The small cabinet on the gantry opens at the back, and its open edges need a frame that the cover can close on. The cabinet is 720 wide and 540 high, in sheet of 2 and 3 mm.

The cover screws to ten round bosses, 16 in diameter and 8 high, which stand on the frame. Their centres lie 22.5 in from the outer edges: at 22.5, 247.5, 472.5 and 697.5 along the top and bottom, and halfway up each side. Inside them runs a foam strip, 12 wide, that the cover squeezes from 12 to 8 high. An ignition unit, 282 x 200 x 260 high, goes in and out through the opening. Cutting dust is everywhere. Quantity: 30 a year.

What sits on the frame sets its width. A boss reaches 30.5 in from the edge. The foam follows from 32 to 44, and one more millimetre makes a rim of 45. The opening is then 630 x 450, ample for the ignition unit.

I cut it in one piece by laser from 3 mm DC01. Four strips would need corner joints, and a step there would let dust past the foam. The thickness keeps the rim flat between bosses up to 247.5 apart while the foam pushes back.

It has no screw holes: the bosses are welded to its face, so nothing leaks through. The edges are broken 0.3, since hands reach through the opening.

CAD program (build123d, mm):

```python
"""Small frame."""

from build123d import *

CUT = Mode.SUBTRACT
EDGE_BREAK = 0.3  # on cut edges that a hand meets; pieces too large to tumble are dressed by hand before they are coated
SMALL_CABINET = (720, 380, 540)
CABINET_PLATE = 3
CABINET_RIM = 45


def cut_edges(part):
    """The square edges of a cut or folded sheet, without the rims of its round holes and the short edges across its thickness."""
    edges, meeting = ShapeList(), {}
    for face in part.faces():
        for edge in face.edges():
            meeting.setdefault(edge, []).append(face)
    for skin in part.faces().sort_by(SortBy.AREA)[-2:]:
        faces = [skin]
        for face in faces:
            for edge in face.edges():
                beside = next(f for f in meeting[edge] if f != face)
                if beside.normal_at(edge @ 0.5).dot(face.normal_at(edge @ 0.5)) < 0.5:
                    edges += [] if edge.is_closed else [edge]
                elif beside not in faces:
                    faces.append(beside)
    return edges


def break_edges(edges, size):
    """A size of 0 leaves the piece as it comes from the machine."""
    if size:
        chamfer(edges, size)


def oblong(plane, u, v, radius=0, wall=0):
    """A rectangle between two limits each way; with a wall, a hollow section."""
    with BuildSketch(plane) as sketch:
        with Locations((sum(u) / 2, sum(v) / 2)):
            for inset, mode in ((0, Mode.ADD), (wall, CUT))[: 2 if wall else 1]:
                sizes = abs(u[1] - u[0]) - 2 * inset, abs(v[1] - v[0]) - 2 * inset
                RectangleRounded(*sizes, radius - inset, mode=mode) if radius > inset else Rectangle(*sizes, mode=mode)
    return sketch.sketch


edge_break = EDGE_BREAK
size = SMALL_CABINET
edge_break = edge_break

with BuildPart() as p:
    extrude(oblong(Plane.XZ, (0, size[0]), (0, size[2]), 0, CABINET_RIM), -CABINET_PLATE)
    break_edges(cut_edges(p.part), edge_break)

result = p.part
```
